Inside a 220 V heater, this part surrounds a wound card and takes the clamping load of four screws. Datum: element centre, leads leaving at −y.

- Above and below: insulating sheets 93 × 105 × 0.5 mm with 5 mm screw holes. Metal walls 94.8 mm apart.
- M3 screws at x ±32.4, y ±46.
- Card 83 × 69 mm, 2.1 mm thick over its wire, which the sheets must press. The 0.1 mm wire's ends leave the card's front at x ±39.2, one on each face.
- Two bare splices, 5 wide, 1.8 thick, 7 long, at x ±9.9. They join the wire to 1.6 mm leads, which need room to bend over the last 3 mm.

A pull on a lead must not reach the wire. Creepage from wire to screws: 4 mm with everything shifted the worst way. Up to 380 °C; 30,000 a year.

Die-cut mica board stands the heat and insulates. At 2 mm it is thicker than the splices and 0.1 mm thinner than the wound card, so the sheets bear on the wire.

The outline matches the sheets, 93 × 105 mm. The window has 0.2 mm play round the card and sits 2.5 mm towards the rear, which leaves 20.3 mm in front for the splices. Each splice lies in a nest 5.5 × 9 mm behind a neck 3 mm wide and 4.5 mm long. The 5 mm splice cannot enter the neck, so the frame takes the pull. A notch 28 × 3 mm frees the leads.

Each wire end is threaded through a 3 mm hole at x ±39.2, y −37.5 and runs to its nest on the other face. That line passes 8.5 mm from the screw axes. With frame and sheet each 1 mm out, opposite ways, 4.0 mm of surface and the sheet's 0.5 mm thickness remain.

CAD program (FreeCAD, mm):

```python
"""Element frame. It closes the element's edges, bears the screws, and gives room to the card, the splices and the leads."""

import FreeCAD as App
import Part
from FreeCAD import Vector

BODY_L = 105
FIN_PITCH = 10.8
SCREW_X, SCREW_Y = 3 * FIN_PITCH, BODY_L / 2 - 6.5
SCREWS = [(sx * SCREW_X, sy * SCREW_Y) for sy in (-1, 1) for sx in (-1, 1)]
SHEET_W = 93
SHEET_R = 0.5
FRAME_T = 2
SHEET_HOLE = 5  # passes its screw wherever the element lies between the walls
CARD_W = 83
CARD_L = 69
CARD_PLAY = 0.2
CARD_Y = 2.5
NOTCH_W, NOTCH_L = 28, 3  # way out for the leads
NECK_W, NECK_L, NEST_W, NEST_L = 3, 4.5, 5.5, 9  # each splice lies in a nest of the frame, behind a neck that takes the lead's pull
NEST_Y = -BODY_L / 2 + NOTCH_L + NECK_L
RUNS = 50
RUN_PITCH = 1.6
TAIL_HOLE = 3
TAIL_Y = NEST_Y + NEST_L - TAIL_HOLE / 2
POLE_X = 9.9
RUN_X = [(k - (RUNS - 1) / 2) * RUN_PITCH for k in range(RUNS)]


def block(x, y, width, length):
    """Block of the frame's thickness, centred on x, from y up."""
    return Part.makeBox(width, length, FRAME_T, Vector(x - width / 2, y, 0))


frame = block(0, -BODY_L / 2, SHEET_W, BODY_L)
openings = [block(0, -BODY_L / 2, NOTCH_W, NOTCH_L)]
for x in (-POLE_X, POLE_X):
    openings.append(block(x, -BODY_L / 2, NECK_W, NOTCH_L + 2 * NECK_L))
    openings.append(block(x, NEST_Y, NEST_W, NEST_L))
card_l = CARD_L + 2 * CARD_PLAY
openings.append(block(0, CARD_Y - card_l / 2, CARD_W + 2 * CARD_PLAY, card_l))
frame = frame.cut(openings).removeSplitter()

upright = [e for e in frame.Edges if e.BoundBox.ZLength > FRAME_T / 2]
frame = frame.makeFillet(SHEET_R, upright)

holes = [Part.makeCylinder(SHEET_HOLE / 2, FRAME_T, Vector(x, y, 0)) for x, y in SCREWS]
holes += [Part.makeCylinder(TAIL_HOLE / 2, FRAME_T, Vector(x, TAIL_Y, 0)) for x in (RUN_X[0], RUN_X[-1])]

result = frame.cut(holes)
Part.show(result)
```
